One pin joins the connecting rod of a pallet robot's lift to a fork of two steel levers. The levers are each 15 mm thick with 20 mm holes, and their inner faces are 22 mm apart; between them runs the rod's end, 20 mm wide, in a dry composite bush of 20 mm bore. The rod pulls with up to 21 kN and rocks on the pin at every lift, 250,000 times at full load. Past the levers' outer faces there is room for 8 mm on each side. The pin must not turn in the fork or wander out, and the joint has to come apart for service. The robot is built 300 times a year.

The rod loads the pin in the middle of a narrow fork. Taking half of 21 kN at an arm of 13.5 mm gives 142 N m, or 180 MPa in a 20 mm pin. That is too near mild steel's limit for so many lifts, so I turn it from heat-treated 42CrMo4 bar. The bush sees 21 kN over 20 x 20 mm, or 53 MPa. The first 15 mm under the head are 20.05 mm and press into one lever, which stops the pin from turning. The rest is 19.96 mm and slides through bush and second lever, so only one lever has to be pressed. A head of 26 x 4 mm stops it at one end. At the other a circlip sits in a 19 mm groove, 53 mm from the head, which leaves 1 mm of end play over the 52 mm fork.

The model, in OpenSCAD:

```openscad
// Fork pin.

$fn = 96;
eps = 0.01;

LEAD_IN = 0.5;
RUNNING = 0.04;
PRESSED = 0.05;
SIDE_PLAY = 0.5;
CIRCLIP_GROOVE = 19;  // DIN 471, for a 20 shaft
CIRCLIP_T = 1.2;
GROOVE_PLAY = 0.1;
PIN_TIP = 3;
LEVER_T = 15;
PIN_D = 20;
PIN_HEAD = 26;
PIN_HEAD_T = 4;
ROD_T = 20;
MOUNT_X = 62;
LIFT_REDUCER_FACE = 31;
CRANK_X = MOUNT_X + LIFT_REDUCER_FACE;
CRANK_T = 20;
CRANK_COLLAR_T = 1.5;
ROD_X = CRANK_X + CRANK_T + CRANK_COLLAR_T + 2 * SIDE_PLAY;
ROD_SIDE_PLAY = 2 * SIDE_PLAY;
DRIVE_LEVER_XS = [ROD_X - ROD_SIDE_PLAY - LEVER_T, ROD_X + ROD_T + ROD_SIDE_PLAY];
FORK_PIN_GRIP = DRIVE_LEVER_XS[1] + LEVER_T - DRIVE_LEVER_XS[0] + 2 * SIDE_PLAY;

// What a DIN 471 groove takes away, up from z = 0.
module circlip_groove(size) {
    width = CIRCLIP_T + GROOVE_PLAY;
    difference() {
        cylinder(h = width, r = size / 2 + 1);
        translate([0, 0, -eps])
            cylinder(h = width + 2 * eps, d = CIRCLIP_GROOVE);
    }
}

// A round shaft up from z = 0, rooted in the head, with a chamfered tip.
module shaft(r, length, chamfer) {
    rotate_extrude()
        polygon([
            [0, -eps],
            [r, -eps],
            [r, length - chamfer],
            [r - chamfer, length],
            [0, length]
        ]);
}

// A headed pin that is pressed into one piece on the bench, and runs in the next.
module make_pin(size, head, head_t, pressed, grip) {
    difference() {
        union() {
            translate([0, 0, -head_t])
                cylinder(h = head_t, d = head);
            translate([0, 0, -eps])
                cylinder(h = pressed + eps, d = size + PRESSED);
            shaft((size - RUNNING) / 2, grip + CIRCLIP_T + GROOVE_PLAY + PIN_TIP, 2 * LEAD_IN);
        }
        translate([0, 0, grip])
            circlip_groove(size);
    }
}

make_pin(PIN_D, PIN_HEAD, PIN_HEAD_T, LEVER_T, FORK_PIN_GRIP);
```
